Sixty times a year we hang a small camera and lamp unit under a drone's nose on four soft dampers. This part is what the dampers hold, and the pan motor hangs from it.

Datum is the upright pan axis. The dampers stand on a pattern 32 mm fore and aft by 28 mm across, and their necks button into 6 mm holes in a 2 mm wall. The motor is 28 mm across, with three M2.5 threads on an 18 mm circle, one of them straight ahead. Cables come up its hollow shaft and through a nylon bush made for a 7 mm hole.

The pan movement must end at a fixed 3 mm screw, 18 mm straight ahead of the axis, which lugs on the moving part run into. The motor's peak torque is 0.06 N m. The whole hanging unit weighs 170 g. It is exposed to showers.

All interfaces are round holes through a 2 mm wall, so I cut the plate flat by laser from 2 mm 6061-T6 and anodise it against the weather.

It is as small as the damper pattern allows: 45 x 41 mm with 6.5 mm corners, which leaves 3.5 mm of metal outside each damper hole. Small matters, because the plate swings with the camera.

The middle has the 7 mm hole for the cable bush, and three 2.9 mm holes for the motor's screws. The stop screw gets a closer hole, 3.2 mm, so that the pan's end points barely shift. At 18 mm the motor pushes on it with only 0.06 / 0.018 = 3.3 N. The screw clears the motor's side by 2.5 mm, and 2.9 mm of plate remains in front of its hole.

The part in build123d (millimetres):

```python
"""Gimbal plate."""

import math
from build123d import *

M3_CLOSE = 3.2
M25_CLEAR = 2.9
PLATE_T = 2
DAMPER_HOLE = 6
GIMBAL_DAMPERS, DAMPER_EDGE = (32, 28), 6.5
BUSH_HOLE = 7
GM_PCD = 18
PAN_PIN_R = 18


def turned(point, degrees):
    """A point of the plan, turned about the origin."""
    c, s = math.cos(math.radians(degrees)), math.sin(math.radians(degrees))
    return point[0] * c - point[1] * s, point[0] * s + point[1] * c


def corners(size, x=0):
    """The four corners of a rectangle whose middle lies at x."""
    return [(x + i * size[0] / 2, j * size[1] / 2) for i in (-1, 1) for j in (-1, 1)]


GM_SCREWS = [turned((GM_PCD / 2, 0), 60 + 120 * k) for k in range(3)]


def flat(sketch, thickness):
    """A piece cut from sheet, lying on z = 0."""
    with BuildPart() as part:
        extrude(sketch.sketch, thickness, dir=(0, 0, 1))
    return part.part


with BuildSketch() as sketch:
    RectangleRounded(*(size + 2 * DAMPER_EDGE for size in GIMBAL_DAMPERS), DAMPER_EDGE)
    Circle(BUSH_HOLE / 2, mode=Mode.SUBTRACT)
    with Locations(*corners(GIMBAL_DAMPERS)):
        Circle(DAMPER_HOLE / 2, mode=Mode.SUBTRACT)
    with Locations(*GM_SCREWS):
        Circle(M25_CLEAR / 2, mode=Mode.SUBTRACT)
    with Locations((-PAN_PIN_R, 0)):
        Circle(M3_CLOSE / 2, mode=Mode.SUBTRACT)

result = flat(sketch, PLATE_T)
```
